This part closes the top of a toy quadcopter, guards its rotors and carries its covers. Heights are from the floor, x and y from the middle of the rotors. Four 35 mm propellers turn at (±29.5, ±30), hubs up to 24.7, in ducts of 20 mm inner radius that end at 24.7. Each duct offers two six-sided holes, 1.2 across flats and 1.7 deep, at radius 19.85, 7° either side of its outward line (51° from x). Screws 1.4 mm thick stand 4.1 out of seats at (0, ±26.5), height 21.3. The side walls, at y ±31.8, stop at 20.5. The tail wall, at x 37.6, has a notch 8.3 wide, open at the top, for a USB socket that reaches up to 22.3.

A flat cover, 17.6 wide, slopes from (x -7.3, z 32.2) to (-41.1, 24.1); an arched one runs from x 0 to 36.8, peaking at 35. Both tuck 8 mm tongues under the middle. Foam sticks at (3, -6.1), height 24.7. Loads: 10 N on a guard, 20 N sideways on its rim, 30 N down on the arched cover at x 16, 1 m falls. Yearly need: 200,000.

One moulding has to span four ducts and stay light, so I choose ABS for stiffness and draw every face to release upward or downward.

Each duct gets a ring 1.6 wide and 1.3 high, with two 1.3 mm pegs that press into the 1.2 mm holes. Struts carry a six-sided crown up to 9 mm above the ring, clear of the hub. A 10 N finger lands on its cross bar, 20 long and 1.6 wide. With held ends that is 25 N mm: nearly 80 MPa at 1.1 deep, 32 at 1.7, so the crown deepens there.

Two spine walls carry the covers, and a crowned band bridges them with a lip for each tongue. Next to it a lower bar, 4.6 mm wide, ties the walls together and takes the foam. The 30 N on the arched cover bends the spine walls: even over the full 59 between rotor axes that is 310 N mm, or 17 MPa in two walls 1 thick and 7.4 high. The shoulders are hollowed to 0.9 mm, with a 3 mm boss in each for its screw. Skirts reach down to the side walls. The slim rings may yield locally at 15 to 20 N, so squeeze and fall need a test.

The model, in FreeCAD:

```python
"""Upper frame."""

import math
import FreeCAD as App
import Part
from FreeCAD import Vector

ROTOR_X, ROTOR_Y = 29.5, 30
CORNERS = [(1, 1), (1, -1), (-1, -1), (-1, 1)]  # rotors 1 to 4; 1 and 3 turn clockwise
DRAFT = 0.6
SHUT_OFF = 4  # where steel shuts on steel
ABS_WALL = 1
PLAY = 0.15  # between moulded pieces
SEAM_Z = 20.5  # seam in the wall under each shoulder
DECK_Z, DECK_TOP = 24.7, 26  # the deck and the top rings
CAGE_ANGLE = 51  # its line of symmetry
DUCT_IN, DUCT_OUT = 20, 21
TOP_RING_OUT = 21.6
PAD_SPREAD, PAD_D = 114, 1.6
PEG_R = 19.85
PEG_SPREAD = 7
PEG_D = 1.3
EYE_Z = 23
CROWN = [(11.7, 2.8, 34.2), (-4.5, 12.6, 34.9), (-15.9, 4, 33.5)]
CROWN_WINDOWS = [[(10.1, 1.9), (-3.8, 10.3)], [(-5.4, 9.9), (-13.7, 3.5)]]
BAR_T, FLANK_T, BAR_DRAFT = 1.1, 1, 1
RIDGE_T = 1.7  # the crown deepens toward its cross bar, to bear a finger
FLANK = [(5.9, 6.3, 34.1), (14.4, 14.9, 26), (-1.2, 16.5, 30.2)]  # corners of the triangle on each flank
FLANK_W = 1.5
STRUTS = [((11.1, 3.1, 34), (19.5, 8.1, 26), 1.7, 2.8),  # head, foot, width at each
          ((-4.2, 12.2, 34.6), (1.6, 20.8, 26), 1.8, 1.8),
          ((-15.4, 4.1, 33.3), (-19.3, 7.9, 26), 1.8, 2.2)]
BAR_ROOT = 0.6  # how far a bar runs on into the crown
SIDE_Y, RIM_Y = 31.8, 32.1
TUB_X0, TUB_X1, TUB_HALF = -37, 37.6, 13
SPINE_HALF, SPINE_DRAFT, SPINE_X0 = 9.3, 3, -31
SHOULDER = [(30.5, 26.7), (21, 28.1), (11.7, 28.8)]  # its crown, as (y, z)
SHOULDER_R, SHOULDER_DRAFT, SHOULDER_T = 22, 10, 0.9
BAND = [(-7.2, 32.3, 1.1), (-0.1, 32.9, 0.6)]  # x, height at the edge, crown
TIE_X, TIE_W = 3, 4.6  # a bar across the spine ties the two decks together and carries the barometer's foam
FLAT_HALF = 8.8
FLAT = [(-7.3, 32.2), (-41.1, 24.1), (-42.7, 21.9), (-42.8, 20.3)]  # its outer line, as (x, z)
FLAT_SLOPE = (FLAT[0][1] - FLAT[1][1]) / (FLAT[0][0] - FLAT[1][0])
ARCH_X0 = 0
ARCH_TOP_X = 16
ARCH_TOP_Z = 34.5
ARCH_RADII = (78, 30)
BOARD_Z, BOARD_T = 18.8, 0.8
BOARD_TOP = BOARD_Z + BOARD_T
USB_SHELL = (5, 7.5, 2.45)
USB_FLARE = 0.25
PILOT_D = 1.1
PILOT_L = 4.7
BOSS_D = 3
SIDE_TOWERS = [(0, side * 26.5, 21.3) for side in (1, -1)]

ORIGIN = Vector(0, 0, 0)
X_DIR, Y_DIR, Z_DIR = Vector(1, 0, 0), Vector(0, 1, 0), Vector(0, 0, 1)


def tan(degrees):
    return math.tan(math.radians(degrees))


def polar(shape, r, degrees):
    """What is drawn about z, moved out to this radius and turned to this angle."""
    return shape.translated(Vector(r, 0, 0)).rotated(ORIGIN, Z_DIR, degrees)


def oblong(x0, x1, y0, y1=None):
    """Corners of a rectangle; with one y, it is that wide to each side."""
    y0, y1 = (-y0, y0) if y1 is None else (y0, y1)
    return [(x0, y0), (x1, y0), (x1, y1), (x0, y1)]


def both_sides(half):
    """A whole outline from its half at +y."""
    return [p[:2] for p in half] + [(p[0], -p[1]) for p in reversed(half)]


def outline(points):
    return Part.Face(Part.makePolygon(points + points[:1]))


def narrowed(points, distance):
    """Corners of a counterclockwise outline, with each side moved inward."""
    corners = []
    for a, b, c in zip(points[-1:] + points[:-1], points, points[1:] + points[:1]):
        before, after = math.dist(a, b), math.dist(b, c)
        n = (a[1] - b[1]) / before, (b[0] - a[0]) / before
        m = (b[1] - c[1]) / after, (c[0] - b[0]) / after
        k = distance / (1 + n[0] * m[0] + n[1] * m[1])
        corners.append((b[0] + k * (n[0] + m[0]), b[1] + k * (n[1] + m[1])))
    return corners


def drafted(points, z0, z1, angle=DRAFT):
    """A prism that has this outline at z0 and narrows toward z1, above or below."""
    area = sum(a[0] * b[1] - a[1] * b[0] for a, b in zip(points, points[1:] + points[:1]))
    points = points if area > 0 else points[::-1]
    start = [Vector(x, y, z0) for x, y in points]
    end = [Vector(x, y, z1) for x, y in narrowed(points, abs(z1 - z0) * tan(angle))]
    faces = [outline(start), outline(end)]
    for i in range(len(points)):
        faces.append(outline([start[i - 1], start[i], end[i], end[i - 1]]))
    return Part.makeSolid(Part.Shell(faces))


def turned(points):
    """A round body about z from its (radius, z) profile."""
    return outline([Vector(r, 0, z) for r, z in points]).revolve(ORIGIN, Z_DIR, 360)


def across(points, half):
    """A body of one (x, z) profile, so wide to each side."""
    return outline([Vector(x, -half, z) for x, z in points]).extrude(Vector(0, 2 * half, 0))


def pin(d, root, tip, angle=DRAFT):
    """A boss, or the core pin of a hole: d across at its tip, and thicker toward its root."""
    return turned([(0, root), (d / 2 + abs(tip - root) * tan(angle), root), (d / 2, tip), (0, tip)])


def pilot_hole(mouth, way, depth=PILOT_L, d=PILOT_D):
    """Blind hole for a tapping screw, with a lead-in; way is 1 if it runs up from its mouth."""
    r = d / 2 + 0.02
    return turned([(0, mouth), (r + 0.25, mouth), (r, mouth + way * 0.3), (r - depth * tan(DRAFT), mouth + way * depth), (0, mouth + way * depth)])


def four_corners(shape):
    """What is drawn about the axis of rotor 1, mirrored to all four rotors."""
    second = shape.mirror(ORIGIN, Y_DIR)
    shapes = [shape, second, second.mirror(ORIGIN, X_DIR), shape.mirror(ORIGIN, X_DIR)]
    return [s.translated(Vector(x, y, 0)) for s, (x, y) in zip(shapes, ROTORS)]


ROTORS = [(sx * ROTOR_X, sy * ROTOR_Y) for sx, sy in CORNERS]
PEGS = [CAGE_ANGLE + side * PEG_SPREAD for side in (1, -1)]
USB_NOTCH = (USB_SHELL[1] / 2 + USB_FLARE + PLAY, BOARD_TOP - USB_FLARE - PLAY, BOARD_TOP + USB_SHELL[2] + USB_FLARE + PLAY)  # half its width, floor, roof
FLAT_DROP = ABS_WALL * math.hypot(1, FLAT_SLOPE)  # the flat canopy's thickness, taken upright
LIP_IN = FLAT[3][0] + ABS_WALL + 0.1


def flat_top(x):
    return FLAT[0][1] + FLAT_SLOPE * (x - FLAT[0][0])


def flat_under(x):
    return flat_top(x) - FLAT_DROP


FLAT_INSIDE = [(LIP_IN, FLAT[3][1]), (LIP_IN + 0.1, 21.6), (-40.5, flat_under(-40.5)), (FLAT[0][0], flat_under(FLAT[0][0]))]


def over_flat_seat(half):
    """All that lies above the underside of the flat canopy."""
    x = BAND[0][0]
    return across([(-50, FLAT[3][1]), *FLAT_INSIDE[:3], (x, flat_under(x)), (x - 0.2, 40), (-50, 40)], half)


def lattice_bar(head, foot, head_w, foot_w, depth, third=None):
    """A flat bar with drafted sides. Its top is level across, or lies in one plane with a third point."""
    head, foot = Vector(*head), Vector(*foot)
    side = (foot - head).cross(Z_DIR).normalize()
    normal = (foot - head).cross(Vector(*third) - head if third else side)
    if normal.z < 0:
        normal = normal * -1
    root = head
    if head.z > CROWN[2][2] - BAR_T:
        root = head + side.cross(Z_DIR) * BAR_ROOT
    corners = [root + side * (head_w / 2), foot + side * (foot_w / 2), foot - side * (foot_w / 2), root - side * (head_w / 2)]
    bar = drafted([(p.x, p.y) for p in corners], DECK_Z, head.z, BAR_DRAFT)
    slab = Part.makeBox(100, 100, depth, Vector(-50, -50, -depth))
    slab.Placement = App.Placement(head, App.Rotation(Z_DIR, normal))
    return bar.common(slab)


def lattice_members():
    """The six-sided crown with its cross bar, six struts and two triangles, about the cage's line of symmetry."""
    (u0, _, z0), (u1, _, z1), (u2, _, z2) = CROWN
    base = z2 - BAR_T - 0.1
    crown = drafted(both_sides(CROWN), base, z1 + 0.1, BAR_DRAFT)
    ridge = [(u0 + 0.1, z0), (u1, z1), (u2 - 0.1, z2)]
    crown = crown.common(across(ridge + [(u, z - t) for (u, z), t in zip(reversed(ridge), (BAR_T, RIDGE_T, BAR_T))], DUCT_IN))
    for window in CROWN_WINDOWS:
        crown = crown.cut(drafted(both_sides(window), z1 + 0.1, base, BAR_DRAFT))
    bars = [lattice_bar(*strut, BAR_T) for strut in STRUTS]
    top, foot, knee = FLANK
    bars += [lattice_bar(a, b, FLANK_W, FLANK_W, FLANK_T, c) for a, b, c in ((top, foot, knee), (top, knee, foot), (knee, foot, top))]
    return [crown, *bars, *[bar.mirror(ORIGIN, Y_DIR) for bar in bars]]


def cage_top():
    """Top ring and lattice about the axis of rotor 1."""
    disc = turned([(0, DECK_Z), (TOP_RING_OUT, DECK_Z), (TOP_RING_OUT - 0.05, DECK_TOP - 0.2), (TOP_RING_OUT - 0.25, DECK_TOP), (0, DECK_TOP)])
    bore = turned([(0, DECK_Z), (DUCT_IN - 0.05, DECK_Z), (DUCT_IN, DECK_TOP), (0, DECK_TOP)])
    top = disc.rotated(ORIGIN, Z_DIR, 180).cut(bore.rotated(ORIGIN, Z_DIR, CAGE_ANGLE + PAD_SPREAD))
    top = top.fuse([member.rotated(ORIGIN, Z_DIR, CAGE_ANGLE) for member in lattice_members()]).removeSplitter()
    pads = [CAGE_ANGLE + side * PAD_SPREAD for side in (1, -1)]
    top = top.fuse([polar(pin(PAD_D, DECK_Z, DECK_TOP, 2), DUCT_IN - 0.35, angle) for angle in pads])
    top = top.fuse([polar(pin(1.05, DECK_Z, DECK_Z - 1.5, 1), DUCT_IN - 0.6, angle) for angle in pads])  # prongs that centre the ring in the duct
    # into the duct's holes
    r, tip = PEG_D / 2, EYE_Z + 0.05
    peg = turned([(0, DECK_Z + 0.9), (r, DECK_Z + 0.9), (r + 0.08, DECK_Z), (r, DECK_Z - 0.12), (r, tip + 0.15), (r - 0.1, tip), (0, tip)])
    return top.fuse([polar(peg, PEG_R, angle) for angle in PEGS]).removeSplitter()


def shoulder(inset=0.0):
    """The raised panel at +y; with an inset, the hollow under it."""
    (y0, z0), (y1, z1), (y2, z2) = SHOULDER
    base, lean = DECK_Z - inset + 0.1, tan(SHOULDER_DRAFT)
    x = ROTOR_X - 5
    start, end = Vector(-x, y0 - inset, z0 - inset), Vector(-x, y2 + inset, z2 - inset)
    crown = Part.Arc(start, Vector(-x, y1, z1 - inset), end).toShape()
    rest = Part.makePolygon([end,
                             Vector(-x, y2 + inset - (z2 - inset - base) * lean, base),
                             Vector(-x, y0 - inset + (z0 - inset - base) * lean, base),
                             start])
    panel = Part.Face(Part.Wire([crown] + rest.Edges)).extrude(Vector(2 * x, 0, 0))
    core = pin(2 * (SHOULDER_R + inset - 3 * lean), DECK_TOP + 4, DECK_TOP - 3, SHOULDER_DRAFT)
    panel = panel.cut([core.translated(Vector(ROTOR_X, ROTOR_Y, 0)),
                       core.mirror(ORIGIN, X_DIR).translated(Vector(-ROTOR_X, ROTOR_Y, 0))]).removeSplitter()
    if not inset:
        upright = [e for e in panel.Edges if min(v.Z for v in e.Vertexes) < DECK_TOP < max(v.Z for v in e.Vertexes)]
        panel = panel.makeFillet(0.9, upright)
        panel = panel.makeFillet(0.35, max(panel.Faces, key=lambda f: f.CenterOfMass.z).Edges)
    return panel


def under_deck():
    """Cores the deck between the shoulders and the spine to the wall of the rest"""
    sides = [drafted(oblong(-ROTOR_X, ROTOR_X, side * SPINE_HALF, side * (TUB_HALF + 1)), DECK_Z - 0.1, DECK_TOP - SHOULDER_T - 0.05, SHOULDER_DRAFT) for side in (1, -1)]
    return sides[0].fuse(sides[1]).cut([Part.makeCylinder(SHOULDER_R, 2 * DECK_TOP, Vector(x, y, -DECK_TOP)) for x, y in ROTORS])


def crowned(x, z, crown, half, base):
    """A section across the spine with an arched top, z high at its edges."""
    start, end = Vector(x, -half, z), Vector(x, half, z)
    top = Part.Arc(start, Vector(x, 0, z + crown), end).toShape()
    rest = Part.makePolygon([end, Vector(x, half, base), Vector(x, -half, base), start])
    return Part.Wire([top] + rest.Edges)


def band_body(inset=0.0, ends=0.0):
    (x0, z0, crown0), (x1, z1, crown1) = BAND
    return Part.makeLoft([crowned(x0 + ends, z0 - inset - 0.1, crown0 + 0.1, SPINE_HALF + 0.2, DECK_Z - 2),
                          crowned(x1 - ends, z1 - inset - 0.05, crown1 + 0.05, SPINE_HALF + 0.2, DECK_Z - 2)], True, True)


def arch_height(x, depth):
    """Height of the line that runs so deep under the arched canopy's edge."""
    r = ARCH_RADII[x > ARCH_TOP_X]
    return ARCH_TOP_Z - r + math.sqrt((r - depth) ** 2 - (x - ARCH_TOP_X) ** 2)


def under_arch(depth, half, x0=ARCH_X0, base=DECK_Z - 2):
    """All that lies under that line, from x0 to the tail."""
    end = ARCH_TOP_X + math.sqrt((ARCH_RADII[1] - depth) ** 2 - (base - ARCH_TOP_Z + ARCH_RADII[1]) ** 2)

    def on_arch(x):
        return Vector(x, -half, arch_height(x, depth))

    start, top, tail = on_arch(x0), on_arch(ARCH_TOP_X), Vector(end, -half, base)
    rise = Part.Arc(start, on_arch((x0 + ARCH_TOP_X) / 2), top).toShape()
    fall = Part.Arc(top, on_arch((ARCH_TOP_X + end) / 2), tail).toShape()
    rest = Part.makePolygon([tail, Vector(x0, -half, base), start])
    return Part.Face(Part.Wire([rise, fall] + rest.Edges)).extrude(Vector(0, 2 * half, 0))


SPINE_DROP = 2.35  # the spine's walls end this far under the arched canopy's edge
BAND_LIPS = [flat_under(BAND[0][0]) - 0.05, arch_height(ARCH_X0, 0) - ABS_WALL - 0.1]  # undersides of the band's two lips


def spine_room(top):
    return drafted(oblong(TUB_X0 - 3, TUB_X1 - 2.8, SPINE_HALF - ABS_WALL + tan(SPINE_DRAFT)), DECK_Z - 1, top, SPINE_DRAFT)


def over_tie(half, base):
    """The room above the spine's cross bar, from this height up; it widens toward the top."""
    grow = (ARCH_TOP_Z - DECK_Z) * tan(SHUT_OFF)
    room = across([(TIE_X - TIE_W / 2, DECK_Z), (TIE_X + TIE_W / 2, DECK_Z), (TIE_X + TIE_W / 2 + grow, ARCH_TOP_Z), (TIE_X - TIE_W / 2 - grow, ARCH_TOP_Z)], TUB_HALF)
    return room.common(drafted(oblong(TUB_X0, TUB_X1, half), ARCH_TOP_Z, base))


TIE_ROOM = SPINE_HALF - ABS_WALL - 0.4  # half the width between the bar's two cheeks

(x0, _, _), (x1, _, _) = BAND

# the deck between the rings
frame = drafted(oblong(TUB_X0, TUB_X1, TUB_HALF), DECK_Z, DECK_TOP, 2)
frame = frame.fuse(drafted(oblong(-ROTOR_X, ROTOR_X, RIM_Y), DECK_Z, DECK_TOP, 2)).removeSplitter()
for side in (1, -1):  # skirts down to the seam
    frame = frame.fuse(drafted(oblong(-12, 12, side * (SIDE_Y - ABS_WALL - 0.15), side * SIDE_Y), DECK_Z, SEAM_Z)).removeSplitter()
duct = turned([(0, SEAM_Z - 1), (DUCT_OUT + 0.2, SEAM_Z - 1), (DUCT_OUT + 0.05, DECK_Z), (DUCT_IN + 0.5, DECK_Z), (DUCT_IN + 0.5, DECK_TOP + 1), (0, DECK_TOP + 1)])
frame = frame.cut([duct.translated(Vector(x, y, 0)) for x, y in ROTORS]).removeSplitter()
frame = frame.fuse(four_corners(cage_top())).removeSplitter()

# shoulder panels, hollow below, each with a boss for a screw
panel, hollow = shoulder(), shoulder(SHOULDER_T)
frame = frame.fuse([panel, panel.mirror(ORIGIN, Y_DIR)]).removeSplitter()
frame = frame.cut([hollow, hollow.mirror(ORIGIN, Y_DIR)]).removeSplitter()
frame = frame.cut(under_deck()).removeSplitter()
for x, y, z in SIDE_TOWERS:
    frame = frame.fuse(pin(BOSS_D, DECK_TOP + 0.6, z).translated(Vector(x, y, 0)))
    frame = frame.cut(pilot_hole(z, 1).translated(Vector(x, y, 0))).removeSplitter()

# the spine: two walls that carry the canopies, bridged by the crowned band
spine = band_body().fuse([
    under_arch(SPINE_DROP, TUB_HALF, x1 - 1),
    across([(SPINE_X0, DECK_Z - 2), (x0 + 1, DECK_Z - 2), (x0 + 1, flat_under(x0 + 1)), (SPINE_X0, flat_under(SPINE_X0))], TUB_HALF)])
spine = spine.common(drafted(oblong(TUB_X0, TUB_X1, SPINE_HALF), DECK_Z, ARCH_TOP_Z, SPINE_DRAFT)).removeSplitter()
frame = frame.fuse(spine).removeSplitter()
band = across([(x0, BAND_LIPS[0]), (x0 + 3, BAND_LIPS[0]), (x1, BAND_LIPS[1]), (x1, ARCH_TOP_Z + 1), (x0, ARCH_TOP_Z + 1)], TUB_HALF)
band = band.cut(band_body(ABS_WALL, ABS_WALL))
frame = frame.cut(spine_room(ARCH_TOP_Z).cut(band)).removeSplitter()

# the cross bar
tie = over_tie(SPINE_HALF - ABS_WALL + 0.3, DECK_Z)
tie = tie.common(under_arch(SPINE_DROP, TUB_HALF))
tie = tie.cut(over_tie(TIE_ROOM, DECK_Z + ABS_WALL))
frame = frame.fuse(tie).removeSplitter()

half, _, roof = USB_NOTCH  # a tab closes the notch over the USB socket
frame = frame.fuse(drafted(oblong(TUB_X1 - ABS_WALL - 0.15, TUB_X1 - 0.1, half - 0.1), DECK_Z, roof, 1)).removeSplitter()
frame = frame.cut(over_flat_seat(FLAT_HALF + PLAY))
frame = frame.cut(across(oblong(TUB_X0 - 1, SPINE_X0, DECK_Z - 1, DECK_TOP + 1), FLAT_HALF + PLAY)).removeSplitter()

result = frame
Part.show(result)
```
